This shaft carries the drive from a gearbox to the track sprocket of a field robot. Use the outer face of the track frame as z = 0, outward positive.

The gearbox has a 20 mm hollow output with a keyway for a 6 mm key, from z = −81 to −11. Two sealed bearings, 25 x 47 x 12, sit at −6 to 6 and 17 to 29, with 11 mm spacers after each. The sprocket's hub has a 25 mm bore, an 8 mm keyway, and lies at 40 to 72. A 36 mm washer and an M8 screw at the outer end must clamp this whole row of rings.

Peak torque is 120 N·m, reversing. The track also pulls sideways with up to 2 kN at z = 58. It works in mud. With two per robot, 120 are needed each year.

Torque decides the thin end. The keyway leaves 16.5 mm of the 20 mm stub, and as a round bar of that size it sees 120,000 / 882 = 136 N/mm² in shear. That, with reversing load, calls for 42CrMo4 rather than plain steel. The side pull bends the 25 mm journal at the outer bearing with 2,000 × 35 = 70 N·m, only 46 N/mm².

The shaft is turned, its keyways are milled, and the journal is ground for bearings and hub. A collar 31 across and 4 mm wide, ending at z = −6, is the one shoulder: bearings, spacers and hub are all clamped against it from the outer end. The shaft stops at 71.5, half a millimetre inside the hub, so the washer presses on the hub and not on the shaft. The end is tapped M8, 19 mm deep. Blackening gives light protection.

The part in FreeCAD (millimetres):

```python
"""Drive shaft."""

import FreeCAD as App
import Part
from FreeCAD import Vector

TAP_DRILL = {2.5: 2.05, 3: 2.5, 4: 3.3, 5: 4.2, 6: 5, 8: 6.8, 10: 8.5, 16: 14}
SLIP = 0.04
LEAD = 0.5
PLATE_T = 3
FRAME_T = 8
DRIVE_BEARING = (25, 47, 12)
BEARING_XS = (-6, 17)
HUB_X = 40
HUB_L = 32
GEARBOX = (90, 70)
KEYS = ((6, 6, 40, 20, -45), (8, 7, 28, 25, 56))  # DIN 6885: width, height, length, shaft, place


def broken(points):
    """A polygon whose corners (a, b, chamfer) are chamfered."""
    out = []
    for before, here, after in zip(points[-1:] + points[:-1], points, points[1:] + points[:1]):
        p = Vector(here[0], 0, here[1])
        if len(here) > 2:
            for q in (before, after):
                out.append(p + (Vector(q[0], 0, q[1]) - p).normalize() * here[2])
        else:
            out.append(p)
    return out


def turn(points):
    """Revolves a half section (radius, z, chamfer) about the z axis."""
    corners = broken(points)
    section = Part.Face(Part.makePolygon(corners + corners[:1]))
    return section.revolve(Vector(0, 0, 0), Vector(0, 0, 1), 360)


def tapped_hole(m, tap, depth, z):
    """A blind tapped hole that goes in along -z from z and ends in the drill's point."""
    r, core = m / 2, TAP_DRILL[m] / 2
    return turn([(0, z + 1), (r, z + 1), (r, z - tap), (core, z - tap), (core, z - depth), (0, z - depth - 0.3 * TAP_DRILL[m])])


HUB_END = HUB_X + HUB_L
GEARBOX_FACE = -FRAME_T - PLATE_T


def drive_shaft_profile():
    r, stub, end, collar = DRIVE_BEARING[0] / 2, (KEYS[0][3] - SLIP) / 2, GEARBOX_FACE - GEARBOX[1] + 2, BEARING_XS[0]
    return [(0, end), (stub, end, 0.8), (stub, collar - 4), (r + 3, collar - 4, LEAD), (r + 3, collar, 0.3), (r, collar), (r, HUB_END - 0.5, 0.8), (0, HUB_END - 0.5)]


def make_key(key):  # DIN 6885 A
    w, h, length, shaft, z = key
    x = shaft / 2 - (h + 1) / 2
    r = w / 2
    low, high = z - length / 2 + r, z + length / 2 - r
    a, b = Vector(x, -r, low), Vector(x, r, low)
    c, d = Vector(x, r, high), Vector(x, -r, high)
    slot = Part.Wire([
        Part.Arc(a, Vector(x, 0, low - r), b).toShape(),
        Part.LineSegment(b, c).toShape(),
        Part.Arc(c, Vector(x, 0, high + r), d).toShape(),
        Part.LineSegment(d, a).toShape(),
    ])
    return Part.Face(slot).extrude(Vector(h, 0, 0))


shaft = turn(drive_shaft_profile())
for key in KEYS:
    shaft = shaft.cut(make_key(key))
shaft = shaft.cut(tapped_hole(8, 19, 22, HUB_END - 0.5))

result = shaft
Part.show(result)
```
